Two temperature bulbs must stay put among a fryer's heating tubes. An upper strap presses down on them; you design the lower strap that it closes against. One per fryer, 4,000 a year.

Datum: midway between the two middle tubes, in the plane of the tubes' centres.
- Middle tubes: 8 mm diameter, at -18 and +18 mm.
- Thermostat's bulb: 6 mm diameter, centred in the plane at +38 mm.
- Limiter's bulb: 6 mm diameter, at -41 mm, with its underside in the plane. It must touch no tube; the next one is at -54 mm.
- The upper strap is 14 mm wide, meets yours in the plane and has 4.5 mm holes for M4 screws at -28.5 and +28.5 mm.
- The pan's floor is 19 mm below.

The tubes reach 320 °C in oil. Nothing may slip when the heater is lifted out and wiped.

Rubber or plastic is out at 320 °C, so the grip has to come from the strap's own spring. It is 304 stainless strip, 14 mm wide and 0.8 mm thick, formed in a progressive die so that every vee comes out alike.

Three right-angled vees cradle the two tubes and the thermostat's bulb from below. Each is 0.2 mm too tight for its round, so the screws make it nip before the flats close.

The limiter's bulb gets no vee. It lies on a flat tail that ends at -44 mm, in line with the bulb's edge and 6 mm short of the next tube. The upper strap holds it down there.

Flats of about 10 mm or more round the screw holes give washers a seat. A third 4.5 mm hole in the middle is the die's pilot.

The model, in CadQuery:

```python
"""Bulb clamp, drawn upside down: its vees point up here, and hang below the tubes in the fryer.

The origin is the brief's datum. Turn the strap half round about the Y axis to fit it; places along Y stay as they are.
"""

from math import cos, radians, tan
import cadquery as cq

THIN = 0.8
CLEAR_D = 4.5
TUBE_D = 8
TUBE_R = 18
BULB_D = 6
BULB_Y = 38
CLAMP_W = 14
CLAMP_SCREW_Y = 28.5
CLAMP_NIP = 0.2
LIMIT_Y = -BULB_Y - BULB_D / 2


def vee(y, d, z=0):
    """The corners of a right-angled roof that nips a round of diameter d, on the face z above the underside."""
    rise = (d / 2 - CLAMP_NIP) / cos(radians(45)) + z * tan(radians(22.5))
    return [(y - rise, z), (y, z + rise), (y + rise, z)]


def corners(z=0):
    """The sharp corners of the strip's face that lies z above the underside."""
    tail = [(LIMIT_Y - BULB_D / 2, z)]
    return [*tail, *vee(-TUBE_R, TUBE_D, z), *vee(TUBE_R, TUBE_D, z), *vee(BULB_Y, BULB_D, z)]


under, over = corners(), corners(THIN)
# the last leg ends square to its slope
over[-1] = (under[-1][0] + THIN * cos(radians(45)), THIN * cos(radians(45)))

part = cq.Workplane("YZ").polyline(under + over[::-1]).close().extrude(CLAMP_W / 2, both=True)

# each fold has its inside radius below at a ridge, and above at a foot
for low, high in zip(under[1:-1], over[1:-1]):
    if low[1]:
        low_r, high_r = BULB_D / 3, BULB_D / 3 + THIN
    else:
        low_r, high_r = 2 * THIN, THIN
    part = part.edges(cq.selectors.NearestToPointSelector((0, *low))).fillet(low_r)
    part = part.edges(cq.selectors.NearestToPointSelector((0, *high))).fillet(high_r)

# the middle hole is the die's pilot
holes = (
    cq.Workplane("XY", origin=(0, 0, -THIN))
    .rarray(1, CLAMP_SCREW_Y, 1, 3)
    .circle(CLEAR_D / 2)
    .extrude(3 * THIN)
)

result = part.cut(holes)
```
